- Links a hand knob to the loose sleeve that sets a mower's cutting height. The knob sits in a removable deck, the sleeve in the body below, and the two must find each other when the deck is lowered blind.
- Datum: floor of the sleeve's slots, z = 0, mm, on the common axis.
- Sleeve: 87.6 inside and 92 outside at its two opposite slots, which are 7.3 wide up to z 3.5 and flare to 14.3 at z 8.5. The deck is lowered with the knob at its lowest click; the sleeve may then stand 3° out of line.
- Knob stem: 9.9 in diameter with flats 7.4 apart, parallel to the line through the slots; shoulder at z 3.5; a pilot hole for a 4.2 screw in its end.
- The deck's bearing ends at z 3.8, just above.
- Torque 0.5 N m, turned ±72°. One degree moves the blades by 0.28 mm.
- Dry room; 100,000 a year.

There are only 3.8 mm under the deck's bearing, so the yoke is a flat bar, 3.5 mm thick. Its arms are 7 mm wide and 96.8 long overall, which carries them 2.4 mm past the sleeve on each side. In the 7.3 mm slots they have 0.3 mm of play, worth about 0.1 mm of cutting height.

For the blind fit, 3° at the sleeve is about 2.4 mm, and the flared slots gather that. I add a 1 mm bevel at 35° along the yoke's lower edge, so that it slides down the flare instead of landing on it.

A 22 mm disc in the middle surrounds the hole for the stem, 10 mm with flats 7.5 apart. A washer and screw clamp the yoke against the stem's shoulder. With 0.5 N m each arm pushes with 5.6 N, and where it leaves the disc it bends at about 7 MPa. Glass-filled nylon carries that easily and moulds in a simple two-part tool.

The model, in CadQuery:

```python
"""Yoke. Heights here count from the lawn: the brief's z = 0, the floor of the sleeve's slots, is YOKE_Z."""

import math
import cadquery as cq

DRAFT = 0.6  # least draft of mouldings, degrees
SLEEVE_R = (42.9, 46.9)
YOKE_Z = 195.5
YOKE_T = 3.5
YOKE_W = 7
YOKE_LEAD = 1
STEM_D = 10
STEM_AF = 7.5


def slope(degrees):
    return math.tan(math.radians(degrees))


def arm_section(z, inset=0.0):
    """The arm's rounded outline at height z, moved inward by inset."""
    return (
        cq.Sketch()
        .rect(YOKE_W - 2 * inset, 2 * SLEEVE_R[1] + 3 - 2 * inset)
        .vertices()
        .fillet(2 - inset)
        .moved(cq.Location(cq.Vector(0, 0, z)))
    )


parting, top = YOKE_Z + YOKE_LEAD, YOKE_Z + YOKE_T
lead_inset = YOKE_LEAD * slope(35)  # the bevel below leads it into the sleeve's slots
top_inset = (top - parting) * slope(DRAFT)

lower_arm = (
    cq.Workplane("XY")
    .placeSketch(arm_section(YOKE_Z, lead_inset), arm_section(parting))
    .loft(ruled=True)
)
upper_arm = (
    cq.Workplane("XY")
    .placeSketch(arm_section(parting), arm_section(top, top_inset))
    .loft(ruled=True)
)

hub = (
    cq.Workplane("YZ")
    .polyline([
        (0, YOKE_Z),
        (11 - lead_inset, YOKE_Z),
        (11, parting),
        (11 - top_inset, top),
        (0, top),
    ])
    .close()
    .revolve(360, (0, 0), (0, 1))
)

stem_section = (
    cq.Workplane("XY", origin=(0, 0, YOKE_Z))
    .circle(STEM_D / 2)
    .extrude(YOKE_T)
    .intersect(
        cq.Workplane("XY", origin=(0, 0, YOKE_Z))
        .rect(STEM_AF, 20)
        .extrude(YOKE_T)
    )
)

result = lower_arm.union(upper_arm).union(hub).cut(stem_section)
```
